Design the member that stiffens the curved side of a welded aluminium boat halfway up, ahead of the hold. One goes on each side: 48 a year.

Measured from the keel line under the transom's top (x aft, z up), in mm:
- It lies level at z 1,000 and is welded to the inner face of the side, which is 4.76 aluminium plate. The half-breadths there are 1,144 at x -4,600; 1,119 at -5,000; 1,057 at -5,500; 927 at -6,000; and 771 at -6,395.
- It ends against bulkheads at x -6,395 and -4,600, and passes a frame at x -5,500, which is notched to suit.
- The side brings it 5 kPa over a height of 460.
- The bay is damp with salt water and is not painted inside.

Bending a bar edgewise to this changing curve would need a template and much fitting. Cut flat from plate, the stringer has the curve in its outer edge and can itself serve as a gauge for the side plating. It is laser-cut from 4.76 mm 5052-H32, which welds to the hull and needs no paint.

The strip is 50 mm wide, measured across the boat. The longer span, toward the bow, is about 940 mm along the curve and carries 0.005 x 460 = 2.3 N/mm, so the end moment is 2.3 x 940² / 12 = 169 N m. The side slants there, which leaves the strip about 46 mm wide square to it. Alone it has 4.76 x 46² / 6 = 1,680 mm³ and would see 101 MPa; with 200 mm of the plating as its flange it has about 3,500 mm³ and sees 48 MPa.

That counts on ends that are held fast, and a weld to the side alone doesn't hold them. If they merely butt against the bulkheads, the moment over the frame is about 245 N m. The strip is 49 mm wide square to the side there and has about 4,000 mm³ with the plating, so it would see 61 MPa, close to the 65 MPa at which 5052 yields beside a weld. Both ends must therefore be welded to the bulkheads.

It runs unbroken through the frame's notch. Turned over, the same piece fits the other side.

The model, in build123d:

```python
"""Fore stringer, as it lies to port. x and y are the boat's; z = 0 is its underside, 1,000 above the keel line."""

import functools
import math
from build123d import *

def sin(angle):
    return math.sin(math.radians(angle))


def cos(angle):
    return math.cos(math.radians(angle))


def tan(angle):
    return math.tan(math.radians(angle))


def level(x, y, z):
    return Plane(origin=(x, y, z), x_dir=(1, 0, 0), z_dir=(0, 0, 1))


SIDES = (-1, 1)  # port, starboard
FAR = 12000
PLATE = 4.76
HEAVY = 9.53
TRANSOM_T = 12.7
LAND = 20  # flat between two rolled arcs
HALF_BEAM, HALF_BEAM_Z = 1220, 1300
SIDE_RAKE, FLARE = 34, 10
SIDE_RUN, SIDE_ARCS = 3230, [(13000, 5), (3000, 20), (5200, 40)]
DEADRISE, BOTTOM_SWEEP = 22, 50
BOTTOM_RUN, BOTTOM_ARCS = 2230, [(16000, 5), (3300, 10), (2260, 55)]
CHINE_Z, CHINE_RUN, CHINE_ARCS = 400, 2700, [(21000, 7), (21000, 10)]
CROWN = [(-8100, 1408), (-6400, 1440), (-4600, 1458), (-1050, 1362), (50, 872)]
CROWN_FLAT, CAMBER_R = 500, 6500
TRANSOM_HEIGHT, TRANSOM_RAKE = 762, 12  # for a 30 inch leg
SIDE_RULING = Vector(-tan(SIDE_RAKE), -tan(FLARE), 1).normalized()
BOTTOM_RULING = Vector(tan(BOTTOM_SWEEP), -1, tan(DEADRISE)).normalized()
ACROSS, UPRIGHT = Vector(0, 1, 0), Vector(0, 0, 1)
TRANSOM = Plane(origin=(0, 0, TRANSOM_HEIGHT), x_dir=ACROSS, z_dir=(cos(TRANSOM_RAKE), 0, -sin(TRANSOM_RAKE)))
COLLISION_X, HOLD_X, COCKPIT_X, SPLASH_X = -6400, -4600, -1500, -720
FRAME_X = (-5500, -3800, -3000, -2200)
STRINGER_Z, STRINGER_W = 1000, 50
LIMBER_D = 30
DRAIN_AHEAD = 180


def block(x=(-FAR, FAR), y=(-FAR, FAR), z=(-FAR, FAR)):
    return Solid.make_box(x[1] - x[0], y[1] - y[0], z[1] - z[0], Plane(origin=(x[0], y[0], z[0])))


def slice_of(solid, plane):
    """The section of a solid, as a face in the plane's own coordinates."""
    return plane.to_local_coords(max((solid & Face.make_rect(2 * FAR, 2 * FAR, plane)).faces(), key=lambda face: face.area))


def ruled(origin, ruling, inward, run, arcs, grow=0):
    """All that lies inward of a skin that runs forward from the origin and then curves inward."""
    ahead = (Vector(-1, 0, 0) + ruling * ruling.X).normalized()
    plane = Plane(origin, x_dir=ahead, z_dir=ruling if ruling.cross(ahead).dot(inward) > 0 else -ruling)
    with BuildPart() as p:
        with BuildSketch(plane):
            with BuildLine():
                edge = first = Line((-2500, -grow), (run, -grow))
                for radius, angle in arcs:
                    edge = JernArc(edge @ 1, edge % 1, radius + grow, angle)
                    edge = Line(edge @ 1, edge @ 1 + (edge % 1) * LAND)
                Polyline(edge @ 1, ((edge @ 1).X, FAR / 2), (-2500, FAR / 2), first @ 0)
            make_face()
        extrude(amount=FAR, both=True)
    return p.part


def crown_plane(k):
    """Square to the k-th straight of the deck's crown."""
    (x0, z0), (x1, z1) = CROWN[k:k + 2]
    return Plane(origin=(x0, 0, z0), x_dir=ACROSS, z_dir=(x1 - x0, 0, z1 - z0))


def under_camber(k, rise=0):
    """All that lies under the k-th straight of the deck, or under a parallel so far above it."""
    with BuildPart() as p:
        with BuildSketch(crown_plane(k)):
            with BuildLine():
                port, starboard = (JernArc((s * CROWN_FLAT, rise), (s, 0), CAMBER_R + rise, -s * 9) for s in SIDES)
                Line(port @ 0, starboard @ 0)
                Polyline(port @ 1, ((port @ 1).X, -FAR), ((starboard @ 1).X, -FAR), starboard @ 1)
            make_face()
        extrude(amount=FAR, both=True)
    return p.part


@functools.cache
def under_deck():
    """All that lies under the cambered deck and ahead of the transom."""
    room = block((-8400, 100), (-1400, 1400), (-100, 1600)).split(TRANSOM.offset(-TRANSOM_T), Keep.BOTTOM)
    for k in range(len(CROWN) - 1):
        room = room & under_camber(k)
    return room


@functools.cache
def topsides():
    return ruled((0, -HALF_BEAM, HALF_BEAM_Z), SIDE_RULING, ACROSS, SIDE_RUN, SIDE_ARCS) & under_deck()


@functools.cache
def inside():
    """The room inside the plating."""
    above_chine = ruled((0, 0, CHINE_Z), ACROSS, UPRIGHT, CHINE_RUN, CHINE_ARCS)
    bottom = ruled((0, 0, 0), BOTTOM_RULING, UPRIGHT, BOTTOM_RUN, BOTTOM_ARCS) & under_deck()
    port = block(y=(-FAR, 0))
    half = (topsides() & port & above_chine) + ((bottom & port) - above_chine)
    return half + half.mirror(Plane.XZ)


def holes(points, d):
    with BuildSketch() as s:
        with Locations(*points):
            Circle(d / 2)
    return s.sketch


def span(u, v):
    """A rectangle from one limit to the other, each way."""
    return Face(Wire.make_polygon([(u[0], v[0]), (u[1], v[0]), (u[1], v[1]), (u[0], v[1])]))


STRINGERS = [level(0, 0, STRINGER_Z), Plane(origin=(0, 0, STRINGER_Z + PLATE), x_dir=(1, 0, 0), z_dir=-UPRIGHT)]
FORE_BAY = (COLLISION_X + PLATE, HOLD_X)


def drains(outline):
    """A notch on the plating in each bay, so that all bilge water reaches the pumps."""
    places = [x - DRAIN_AHEAD for x in (*FRAME_X, HOLD_X, COCKPIT_X, SPLASH_X, -150)]
    return holes([(x, (outline & span((x, x + 1), (-FAR, FAR))).bounding_box().min.Y) for x in places], LIMBER_D)


def stiffener(plane, u, v, inward, bottom=False):
    """A strip on edge that follows the plating; those on the bottom are thicker, and notched to drain."""
    outline = slice_of(inside(), plane)
    notches = [drains(outline)] if bottom else []
    with BuildPart() as p:
        with BuildSketch():
            add(outline)
            add([outline.moved(Pos(*inward)), *notches], mode=Mode.SUBTRACT)
            add(span(u, v), mode=Mode.INTERSECT)
        extrude(amount=HEAVY if bottom else PLATE)
    return p.part


@functools.cache
def make_fore_stringer():
    return stiffener(STRINGERS[0], FORE_BAY, (-FAR, 0), (0, STRINGER_W))


result = make_fore_stringer()
```
